The can is the outer shell of a flooded motor's rotor, and it carries the flux between neighbouring magnets. Zero is its rear end.

An end plate 50 mm across closes the rear, with a bonded spigot of 44.9 mm. Fourteen magnets of alternating polarity, each 7.5 mm wide, lie from 7.5 to 47.5 mm with their backs 23.35 mm from the axis; they need a stop at the rear. The field at their faces is about 0.75 T. A bonded spacer ring, 46.7 mm outside, fills the rest of the bore up to the mouth. A fixed ring 50 mm across has its face at 59.5 mm; water must enter there, but coarse sand must not.

The outside should run flush with its neighbours. It turns at up to 3,000 rpm with 2.05 N m, in salt water. The bore is lined with epoxy later. We need 150 a year.

Flux decides the material: the wall has to be magnetic, so I turn it from mild steel tube, with both bores and the outside in one chucking so that they run true.

The outside is 50 mm and the magnet bore 46.8 mm, which leaves 1.6 mm of wall. Half a magnet's flux turns into it each way: 0.75 T x 3.75 mm / 1.6 mm is about 1.8 T, close to what such steel carries. A thinner wall would choke the motor.

The rear bore is smaller, 45 mm for 7.5 mm, and makes a 0.9 mm shoulder on which the magnets seat. The length of 59 mm leaves a 0.5 mm gap at the mouth, which admits water and stops coarser sand.

Steel rusts in salt water, so the can is painted outside and on both ends. The bores stay free of paint for the glue.

CAD program (build123d, mm):

```python
"""Rotor can."""

from build123d import *

POD_D = 50
EDGE_BREAK = 0.3
CAN_L, CAN_BORE, CAN_SEAT_D = 59, 46.8, 45  # bores
MAGNET_FROM = 7.5  # the can's shoulder, from its rear end
ON_FLOOR = (Align.CENTER, Align.CENTER, Align.MIN)


def rim(part, d, z):
    """The circular edges of diameter d at height z."""
    return part.edges().filter_by(GeomType.CIRCLE).filter_by(lambda e: abs(2 * e.radius - d) < 0.001 and abs(e.arc_center.Z - z) < 0.001)


with BuildPart() as can:
    Cylinder(POD_D / 2, CAN_L, align=ON_FLOOR)
    with Locations((0, 0, CAN_L)):
        CounterBoreHole(CAN_SEAT_D / 2, CAN_BORE / 2, CAN_L - MAGNET_FROM)
    chamfer(rim(can, POD_D, 0) + rim(can, POD_D, CAN_L) + rim(can, CAN_BORE, CAN_L), EDGE_BREAK)
    chamfer(rim(can, CAN_SEAT_D, 0), 2 * EDGE_BREAK)

result = can.part
```
